A captive screw closes the jaws of this small vise: it turns in the fixed jaw without advancing. Measure along it from the underside of its head.

The fixed jaw's bore is 8.2 mm across and 9.8 long, with a 12 mm seat for the head, sunk 0.2 mm into the end face. Behind the bore come a 1 mm washer and a circlip DIN 471 8 × 0.8. End play may be 0.5 mm at most. The nut is M8 × 1.25 in aluminium. It starts at 33.5 mm with the jaws shut and at 58.5 fully open, where at least 8 mm must engage.

A hard 3.5 mm bar with 3.7 mm knurled ends slides through the head. Its 7.2 mm caps must swing past the end face. Rough use brings 1.5 Nm and 1,180 N of tension. Indoors, some oil. 50,000 a year.

Tension is mild: 1,180 N on the thread's 33 mm² core is 36 MPa. The cross hole is harder worked, since a hard bar levers against its edges. I therefore head the screw from 23MnB4, harden it and plate it with nickel.

The head is 11.5 mm across and 9 long. With the 3.9 mm hole in its middle, the knurls pass and the caps clear the end face by 0.7 mm.

The circlip's groove, 7.6 mm across and 0.9 wide, starts at 11.1 mm. That leaves 0.3 mm beyond the washer, 0.4 with the clip's own play. After it the shank drops to 7.1 mm, the blank size from which the M8 thread is rolled. The thread ends at 67.1 mm, so 8.6 mm stays engaged at full opening. A chamfered tip starts the nut.

The part in CadQuery (millimetres):

```python
"""Lead screw."""

import cadquery as cq

BED_X0 = -33
WALL_X = -23
THRUST_X = BED_X0 + 0.2
THREAD_D = 8
THREAD_FROM = 19.5
SCREW_L = 68
NECK_D, HEAD_D, HEAD_L = 7.1, 11.5, 9  # the neck is the blank for a rolled and plated 6g thread
WASHER_T = 1
GROOVE_D, GROOVE_W, GROOVE_LAND = 7.6, 0.9, 0.8  # for circlip DIN 471 8 x 0.8
END_PLAY = 0.3
GROOVE_AT = WALL_X - THRUST_X + WASHER_T + END_PLAY
JOURNAL_L = GROOVE_AT + GROOVE_W + GROOVE_LAND
STEP_L, TIP = 0.8, 0.9
KNURL_D = 3.7
BAR_HOLE = KNURL_D + 0.2  # passes the plated knurls

r, neck, head = THREAD_D / 2, NECK_D / 2, HEAD_D / 2

shank = (
    cq.Workplane("XZ")
    .polyline([
        (0, 0), (r, 0), (r, JOURNAL_L), (neck, JOURNAL_L + STEP_L),
        (neck, THREAD_FROM), (r, THREAD_FROM), (r, SCREW_L - TIP), (r - TIP, SCREW_L), (0, SCREW_L),
    ])
    .close()
    .revolve(360, (0, 0), (0, 1))
)
groove = (
    cq.Workplane("XY")
    .workplane(offset=GROOVE_AT)
    .circle(head)
    .circle(GROOVE_D / 2)
    .extrude(GROOVE_W)
)
bar_hole = (
    cq.Workplane("YZ", origin=(0, 0, -HEAD_L / 2))
    .circle(BAR_HOLE / 2)
    .extrude(HEAD_D, both=True)
)

# the last fillet is at the root of the journal, under the head
screw = (
    cq.Workplane("XY")
    .circle(head)
    .extrude(-HEAD_L)
    .faces("<Z").edges().fillet(0.5)
    .faces(">Z").edges().fillet(0.3)
    .union(shank)
    .edges(cq.selectors.BoxSelector((-r - 0.1, -r - 0.1, -0.1), (r + 0.1, r + 0.1, 0.1), boundingbox=True))
    .fillet(0.2)
    .cut(groove)
    .cut(bar_hole)
)

result = screw
```
